- Job: keep dust and splashed water (IP54) out of a robot arm's base, where a flat cover closes it from below.
- Base: a round wall ends in a flat rim, from radius 86.2 to 90.2 mm about the base's axis.
- Cover: an aluminium plate, 196 mm across and 2 mm thick. Screw bosses and ribs, which begin at radius 90.5 mm, hold its face 1 mm from the rim.
- Four M3 screws on a radius of 93 mm hold the plate, 90° apart.
- Wires lie inside the wall; nothing may hang into their space.
- The plate comes off only for service, and is refitted overhead or with the arm on its side.
- 500 a year.

The screws stand 2 × 93 × sin 45° = 132 mm apart, and the plate between them is only 2 mm thick. A solid rubber ring would bow it, so the seal must be soft: closed-cell EPDM foam, 1.5 mm thick, which the 1 mm gap squeezes by a third.

The ring runs from radius 86.3 to 90 mm. That covers the rim almost fully, stays out of the wires' space, and leaves 0.5 mm to the bosses and ribs, so it isn't pinched under the plate's metal stops if it is stuck on centrally. The screws lie outside it and need no holes.

It is die cut from sheet with an adhesive back and stuck to the plate, so it can't drop while the plate is offered up from below. Nothing on the flat plate centres it, and the 3.4 mm screw holes let the plate shift by 0.2 mm, which leaves 0.3 mm for sticking it on: too little by eye. So it is laid round a disc 172.6 mm across, on a jig with pins in the plate's screw holes.

The part in build123d (millimetres):

```python
"""Base gasket."""

from build123d import *

class Sizes:
    """A named list of sizes; like= takes over those of another list."""

    def __init__(self, like=None, **sizes):
        vars(self).update(vars(like) if like else {}, **sizes)


BASE = Sizes(high=146, foot=285, corner=28, edge=23, crown=37, neck=90.5, wall=4.2, rib=5, floor=4,
             bolt=116, bolt_seat=14, boss=12, pins=[(116, 96), (-116, -96)], plate=2, plate_r=98, plate_screw_r=93, rebate=1, rebate_r=90.5, foam=1.5,
             gland_z=70, gland_x=92, gland_pad=36, earth=(0, 80), earth_z=22, lug=0.8)


def turned(section):
    """The solid that a half section (r, z) sweeps round z."""
    return Solid.revolve(Face(Wire.make_polygon([(-r, 0, z) for r, z in section])), 360, Axis.Z)


def ring(inner, outer, low, high):
    return [(inner, low), (outer, low), (outer, high), (inner, high)]


def base_gasket_radii():
    return BASE.rebate_r - 0.5, BASE.neck - BASE.wall


outer, inner = base_gasket_radii()
with BuildPart() as gasket:
    add(turned(ring(inner, outer, 0, BASE.foam)))

result = gasket.part
```
